Background: two motors sit back to back at the end of a drone's arm, one above and one below. This part joins both motor mounts to the arm. Datum: the arm's end face, on its axis, x outward.

- Arm: two M4 screws come through the face, 8.5 mm above and below the axis, and reach 8 mm in. Between them stands a key, 16 mm wide, 9.96 mm high and 3 mm long, which must set the roll.
- Mounts: sheet channels with cheeks 24.15 mm either side. Each cheek has 4 mm reamed holes for M3 shoulder screws at x = 28 and 38, 30 mm above or below the axis. The screws set the motors' axes.
- Three 3.5 mm leads leave the arm 17.5 mm above the axis and three below. They turn toward the motors at about x = 34.
- Thrust: 150 N upward in all, at x = 62.
- Salt spray. Make 160 a year.

The thrust's moment at the arm's face is 150 × 62 = 9,300 N·mm. The two M4 screws are 17 mm apart, so the lower one is pulled with about 550 N, and the upper prong presses on the face as hard.

I mill the part from 6061 billet, because eight seats must stand true to one another. Two prongs, 16 mm wide and 7 mm thick, run 24 mm out from the face. The 10 mm slot between them fits the key with 0.04 mm of play, and that sets the roll.

Beyond the prongs an 18 mm thick cross spreads to four lands, 24 mm either side of the axis. Each land is 8 mm thick and takes two shoulder screws. A 4 mm reamed seat, 3.2 mm deep, locates the shoulder and carries thrust in shear, and the M3 thread behind it only clamps. The cross is open in a V above and below, where the leads rise to the motors.

The model, in CadQuery:

```python
"""Spider."""

import cadquery as cq

PITCH = {3: 0.5, 4: 0.7, 5: 0.8, 8: 1}
PRONG_L, PRONG_W, PRONG_H, PRONG_Z = 24, 16, 7, 8.5
SPIDER_T, SPIDER_Y, SPIDER_Z, SPIDER_LAND = 18, 24, 35, 8
MOUNT_SCREW_X, MOUNT_SCREW_Z = (PRONG_L + 4, PRONG_L + SPIDER_T - 4), 30
FIT_D = 4
FIT_DEPTH = 3.2
SIDES = (-1, 1)

PRONG_TAP, PRONG_TAP_DEPTH = 4, 10
PRONG_DRILL = PRONG_TAP - PITCH[PRONG_TAP]
PRONG_DRILL_DEPTH = round(PRONG_TAP_DEPTH + 2.5 * PITCH[PRONG_TAP] + 0.3 * PRONG_TAP, 1) - 0.3 * PRONG_DRILL
MOUNT_TAP = 3
FIT_SEATS = [(x, t * MOUNT_SCREW_Z) for x in MOUNT_SCREW_X for t in SIDES]


def make_spider():
    inner, half, crotch = SPIDER_Y - SPIDER_LAND, PRONG_W / 2, PRONG_Z + PRONG_H / 2

    # X-shaped cross, with its inner corners rounded
    arm = [(half, 7), (SPIDER_Y, 7 + inner), (SPIDER_Y, SPIDER_Z), (inner, SPIDER_Z), (inner, crotch + inner - 1)]
    upper = arm + [(0, crotch)] + [(-y, z) for y, z in reversed(arm)]
    cross = upper + [(-y, -z) for y, z in upper]
    spider = (
        cq.Workplane("YZ", origin=(PRONG_L, 0, 0))
        .polyline(cross)
        .close()
        .extrude(SPIDER_T)
        .edges("|X")
        .edges(
            cq.selectors.BoxSelector(
                (PRONG_L, -inner - 1, -crotch - inner),
                (PRONG_L + SPIDER_T, inner + 1, crotch + inner),
            )
        )
        .fillet(3.2)
    )

    # prongs, and the slots through the prongs and the arms
    spider = spider.union(cq.Workplane("XY").box(PRONG_L, PRONG_W, 2 * crotch, centered=(False, True, True)))
    gap = cq.Workplane("XZ").slot2D(2 * PRONG_L - 2, 2 * PRONG_Z - PRONG_H).extrude(SPIDER_Y, both=True)
    slots = (
        cq.Workplane("XZ")
        .pushPoints([(PRONG_L + SPIDER_T / 2, t * 21) for t in SIDES])
        .slot2D(9, 5, 90)
        .extrude(SPIDER_Y, both=True)
    )
    spider = spider.cut(gap).cut(slots)

    # tapped holes in the prong ends
    prongs = cq.Workplane("YZ").pushPoints([(0, s * PRONG_Z) for s in SIDES])
    spider = spider.cut(prongs.circle(PRONG_DRILL / 2).extrude(PRONG_DRILL_DEPTH))
    prongs = cq.Workplane("YZ").pushPoints([(0, s * PRONG_Z) for s in SIDES])
    spider = spider.cut(prongs.circle(PRONG_TAP / 2).extrude(PRONG_TAP_DEPTH))

    # tapped holes through the lands, with a seat at each outer end
    screws = cq.Workplane("XZ").pushPoints(FIT_SEATS).circle(MOUNT_TAP / 2).extrude(SPIDER_Y, both=True)
    seats = cq.Workplane("XZ", origin=(0, SPIDER_Y, 0)).pushPoints(FIT_SEATS).circle(FIT_D / 2).extrude(FIT_DEPTH)
    return spider.cut(screws).cut(seats).cut(seats.mirror("XZ"))


result = make_spider()
```
